- Leads 1.2 mm steel welding wire from a spool into a conduit on a welding robot.
- Datum: the outer face of an insulating bush on the conduit's side; z along the wire's travel.
- It passes through two bushes with a 10.2 mm bore and a plate between them. The other outer face is at z = -16, and an M10 nut, 5 mm thick, goes on there.
- The conduit starts at z = 24, on the same axis.
- The wire comes in from -z at up to about 30 degrees off the axis, since it leaves the spool at every width and radius.
- It slides through all day, and the guide is a wear part.
- 300 a year.

Steel wire rubs on this piece whenever the robot welds, and it mustn't be scratched, since that brings swarf into the conduit. Brass is softer than the wire, so the guide wears and the wire doesn't. C360 also cuts freely, which keeps a wear part cheap to turn.

The mouth is a cone from 7 mm down to 3 mm over 3.5 mm of length. Its wall stands at 30 degrees to the axis, like the wire at its steepest, so the wire lies along the cone and doesn't bend round its rim. It bends at the throat instead. If cone and bore simply met there, at z = -20.5, they would leave a sharp edge, and the wire would scrape over it through up to 30 degrees, which brings swarf into the conduit. So the throat is rounded to a radius of 10 mm, which takes 2.7 mm of the cone's 4 mm slant and as much of the bore, and polished. The 3 mm bore passes 1.2 mm wire freely, bends included.

Outside, an 18 mm collar seats on the bush. The M10 thread reaches to z = -24, so 3 mm stand out beyond the nut, and an undercut beside the collar lets the thread run out. Ahead of the collar, a 10 mm nipple reaches to the conduit at z = 24.

CAD program (build123d, mm):

```python
"""Wire guide."""

from functools import cache
from build123d import *

def turned(profile, plane=Plane.XY, mode=Mode.ADD):
    """A profile of (radius, height) or (radius, height, corner radius), revolved about the plane's normal."""
    with BuildSketch(Plane(plane.origin, x_dir=plane.x_dir, z_dir=-plane.y_dir)) as sketch:
        with BuildLine():
            Polyline(*[p[:2] for p in profile], close=True)
        make_face()
        for r, h, radius in (p for p in profile if len(p) > 2):
            fillet(sketch.vertices().sort_by_distance((r, h, 0))[0], radius)
    revolve(sketch.sketch, Axis(plane.origin, plane.z_dir), mode=mode)


def lathe(shape):
    """A turned piece along z, from two lists of (radius, z): its outside and its bore, each from the lower end up."""
    outside, bore = shape
    turned(outside + (bore or [(0, outside[0][1]), (0, outside[-1][1])])[::-1])


POST_T = 8
GUIDE_BUSH_T = 4
GUIDE_END_AT, GUIDE_NIPPLE = -POST_T - 2 * GUIDE_BUSH_T - 8, 24
# The wire bends over the throat, which is rounded to 10 and polished
WIRE_GUIDE = ([(4.5, GUIDE_END_AT), (5, GUIDE_END_AT + 0.5), (5, -2), (4, -2), (4, 0), (9, 0), (9, 8), (5, 10), (5, GUIDE_NIPPLE - 2), (4, GUIDE_NIPPLE)], [(3.5, GUIDE_END_AT), (1.5, GUIDE_END_AT + 3.5, 10), (1.5, GUIDE_NIPPLE)])


@cache
def make_wire_guide():
    with BuildPart() as guide:
        lathe(WIRE_GUIDE)
    return guide.part


result = make_wire_guide()
```
